This part closes the underside of a toy robot's shoe and carries its wheels. 400,000 are needed a year, the same for left and right.

Datum: middle of the foot on the floor; x across, y backward, z up.
- Two wheels, 13 mm in diameter and 8.2 mm wide, turn at y −24.5 and y 24, z 6.5.
- Above each wheel a pawl, 8.1 mm wide, turns 3.2 mm behind the wheel's axis and 9.6 mm above it.
- Wheels and pawls turn on steel pins, 2 mm across and 12 mm long, which must stay put without further parts. Each pin is knurled at the end that goes in last.
- The shoe's rim ends at z 2.6. Inside, it leaves room up to z 20 over the wheels. Its two bosses at x ±14.5, y 2 end at z 6, with 3.8 mm spigots, 1.4 mm long.
- The toe of the shoe has an arch about 27 mm wide and 10 mm high, to be filled.
- Only the wheels may touch the floor. The toy weighs 335 g.

A flat plate with brackets does the whole job in one ABS moulding. The plate is 1.4 mm thick, and its underside is 1.2 mm off the floor.

Each wheel runs in a window 8.4 × 12.4 mm. At the top of the plate the wheel is 10.4 mm long, so 1 mm stays free at each end. Cheeks beside the window, 8.6 mm apart and about 2 mm thick, hold both the axle and the pawl's pin, so one tool sets the distance between wheel and pawl. Their holes are 1.98 mm, a press fit for the 2 mm pins. A moulded hole can vary by more than these 0.02 mm, so it is the knurled end that holds each pin. A slide from each side forms them.

Two towers rise to z 6 and take the shoe's spigots. Screws enter from below, and their heads sit in wells, clear of the floor. At the front, a curved lip rises to z 9.6, fills the arch and shows as a toe piece.

The model, in FreeCAD:

```python
"""Sole."""

import math

import FreeCAD as App
import Part
from FreeCAD import Vector

WALL = 1.4
DRAFT = 1.0  # degrees, on ribs, bosses and steps
LIMB_SCREW = (2.3, 6, 1.8, 4.8, 3.8, 4.9)
SPIGOT, SEAT = 1.4, 2.8  # a boss enters its well so far; the head bears so far behind the parting
SOLE_UNDER, SOLE_TOP = 1.2, 2.6
SHOE = ((1, -37.9, 34, 22, 0.63), (8, -37.2, 33.6, 21.7, 0.63), (14, -34.6, 32.7, 20.5, 0.64), (19, -29.6, 31, 18.2, 0.65), (23, -22.8, 27.8, 14.8, 0.65), (26.4, -13, 20.5, 8.4, 0.62))
RAND = 0.8
TOE_LIP = (13.5, 9.6)  # half width, top
AXLES = (-24.5, 24)
WHEEL_R = 6.5
CHEEKS = (4.3, 6.2)
PAWL_PIVOT = (3.2, 9.6)
AXLE_SEAT = 1.98
SOLE_SCREWS, SOLE_JOINT = [(14.5, 2), (-14.5, 2)], 6


def pair(shape):
    return [shape, shape.mirror(Vector(0, 0, 0), Vector(1, 0, 0))]


def eased(rows, grow=0.0):
    """Rows at even steps on curves that never overshoot the given ones, moved out by grow (in, if it is negative)."""
    steps = [math.hypot(b[0] - a[0], max(abs(q - p) for p, q in zip(a[1:4], b[1:4]))) for a, b in zip(rows, rows[1:])]
    rates = [[(q - p) / h for p, q in zip(a, b)] for a, b, h in zip(rows, rows[1:], steps)]
    slopes = [rates[0], *([2 * p * q / (p + q) if p * q > 0 else 0 for p, q in zip(a, b)] for a, b in zip(rates, rates[1:])), rates[-1]]
    starts = [sum(steps[:k]) for k in range(len(rows))]
    count, out = 2 * len(rows) - 1, []

    def at(s):
        k = min(sum(s >= x for x in starts[1:]), len(steps) - 1)
        t, h = (s - starts[k]) / steps[k], steps[k]
        return [(1 + 2 * t) * (1 - t) ** 2 * a + t * (1 - t) ** 2 * h * p + t * t * (3 - 2 * t) * b + t * t * (t - 1) * h * q for a, b, p, q in zip(rows[k], rows[k + 1], slopes[k], slopes[k + 1])]

    for i in range(count):
        s = starts[-1] * i / (count - 1)
        row, before, after = at(s), at(max(s - 2, 0)), at(min(s + 2, starts[-1]))
        tilts = [math.atan2(way * (after[j] - before[j]), after[0] - before[0]) for j, way in ((1, -1), (2, 1), (3, 1))]
        rise = -sum(math.sin(t) ** 3 for t in tilts) / (sum(math.sin(t) ** 2 for t in tilts) + 0.05)
        end = (2 * i / (count - 1) - 1) ** 5
        rise += abs(end) * (math.copysign(1, end) - rise)
        wider = [grow * (1 + rise * math.sin(t)) / math.cos(t) for t in tilts]
        out.append((row[0] + grow * rise, row[1] - wider[0], row[2] + wider[1], row[3] + wider[2], row[4]))
    return out


def arch(u0, u1, depth, full):
    """Poles of the curve over a row, from u1 to u0."""
    mid, half = (u0 + u1) / 2, (u1 - u0) / 2
    side = [(half, 0), (half, full * depth), (full * half, depth)]
    return [(mid + u, w) for u, w in side] + [(mid - u, w) for u, w in side[::-1]]


def box(u0, u1, v0, v1, w):
    """A rectangular wire at the level w."""
    return Part.makePolygon([Vector(u0, v0, w), Vector(u1, v0, w), Vector(u1, v1, w), Vector(u0, v1, w), Vector(u0, v0, w)])


def post(at, w0, w1, d, draft=0.0):
    """A round of diameter d at w0, drawn out to w1. It narrows on the way, or widens if the draft is negative."""
    base, way, length = Vector(at[0], at[1], w0), Vector(0, 0, w1 - w0), abs(w1 - w0)
    if draft:
        return Part.makeCone(d / 2, d / 2 - length * math.tan(math.radians(draft)), length, base, way)
    return Part.makeCylinder(d / 2, length, base, way)


def ring(z, toe, heel, half, full):
    poles = arch(toe, heel, half, full)
    points = [Vector(x, y, z) for y, x in poles[:-1]] + [Vector(-x, y, z) for y, x in poles[-2::-1]]
    curve = Part.BSplineCurve()
    curve.buildFromPolesMultsKnots(points, [4, 2, 2, 2, 4], [0.0, 1.0, 2.0, 3.0, 4.0], False, 3)
    return Part.Wire([curve.toShape()])


def last(grow=0.0):
    """The shoe's form, lofted through level rings."""
    return Part.makeLoft([ring(*row) for row in eased(SHOE, grow)], True, False, False, 8)


def across_foot(outline, x0, x1):
    """An outline (y, z), drawn out across the foot."""
    points = [Vector(x0, y, z) for y, z in outline]
    return Part.Face(Part.makePolygon(points + points[:1])).extrude(Vector(x1 - x0, 0, 0))


def toe_arch():
    """The room of the toe's lip, from the top of the sole up."""
    half, top = TOE_LIP
    side = [(half, SOLE_TOP), (0.9 * half, 0.56 * top), (0.6 * half, 0.88 * top)]
    outline = [(-u, v) for u, v in side] + [(0, top)] + side[::-1]
    wires = []
    for y in (-25, -46):
        points = [Vector(u, y, v) for u, v in outline]
        curve = Part.BSplineCurve()
        curve.interpolate(Points=points, Parameters=[float(i) for i in range(len(points))])
        wires.append(Part.Wire([curve.toShape(), Part.LineSegment(points[-1], points[0]).toShape()]))
    return Part.makeLoft(wires, True, True)


def well_floor(at, screw, joint):
    """The socket for the other shell's spigot, and the screw's way through."""
    return [post(at, joint + 1, joint - SPIGOT - 0.1, screw[4] + 0.25, DRAFT), post(at, joint, joint - SEAT - 1, screw[0] + 0.25)]


def cross_hole(at, d, x0=-12, x1=12):
    return Part.makeCylinder(d / 2, x1 - x0, Vector(x0, at[0], at[1]), Vector(1, 0, 0))


def sole_pins():
    """Where the axles and the pawls' pins cross the foot: (y, z)."""
    return [(y + dy, WHEEL_R + dz) for y in AXLES for dy, dz in ((0, 0), PAWL_PIVOT)]


def sole_wells():
    return [post(at, SOLE_JOINT - SEAT, -3, LIMB_SCREW[5], -DRAFT) for at in SOLE_SCREWS]


_, toe, heel, half, full = SHOE[0]


def edge(z, out):
    return ring(z, toe - out, heel + out, half + out, full)


sole = Part.makeLoft([edge(SOLE_UNDER, RAND - 0.05), edge(SOLE_TOP, RAND + 0.1)], True, True)
lip = last(RAND + 0.15).common(toe_arch()).cut(Part.makeLoft([edge(0, -WALL - 0.4), edge(12, -WALL - 0.1)], True, True))
added = [lip]

inset = 22 * math.tan(math.radians(0.55))
x0, x1 = CHEEKS[0] - 0.05, CHEEKS[1] + 0.15
slab = Part.makeLoft([box(x0, x1, -50, 50, 0), box(x0 + inset, x1 - inset, -50 + inset, 50 - inset, 22)], True, True)
for y in AXLES:
    cheek = [(y - 5.6, SOLE_TOP - 0.5), (y - 3, WHEEL_R + 2), (y + PAWL_PIVOT[0] - 2.4, WHEEL_R + PAWL_PIVOT[1] + 1.2), (y + PAWL_PIVOT[0] - 1, WHEEL_R + PAWL_PIVOT[1] + 2.5),
             (y + PAWL_PIVOT[0] + 0.5, WHEEL_R + PAWL_PIVOT[1] + 2.5), (y + PAWL_PIVOT[0] + 2.3, WHEEL_R + PAWL_PIVOT[1] + 0.3), (y + 7, SOLE_TOP - 0.5)]
    added += pair(across_foot(cheek, 2, 9).common(slab))
added += [post(at, SOLE_JOINT, SOLE_TOP - 0.5, LIMB_SCREW[5] + 2.4, -DRAFT) for at in SOLE_SCREWS]
for shape in added:
    sole = sole.fuse(shape)
sole = sole.removeSplitter()

removed = [Part.makeBox(2 * (CHEEKS[0] - 0.08), 12.4, SOLE_TOP + 0.3, Vector(-CHEEKS[0] + 0.08, y - 6.2, 0)) for y in AXLES]
removed += sole_wells()
for at in SOLE_SCREWS:
    removed += well_floor(at, LIMB_SCREW, SOLE_JOINT)
removed += [cross_hole(at, AXLE_SEAT, -8, 8) for at in sole_pins()]
for shape in removed:
    sole = sole.cut(shape)

result = sole
Part.show(result)
```
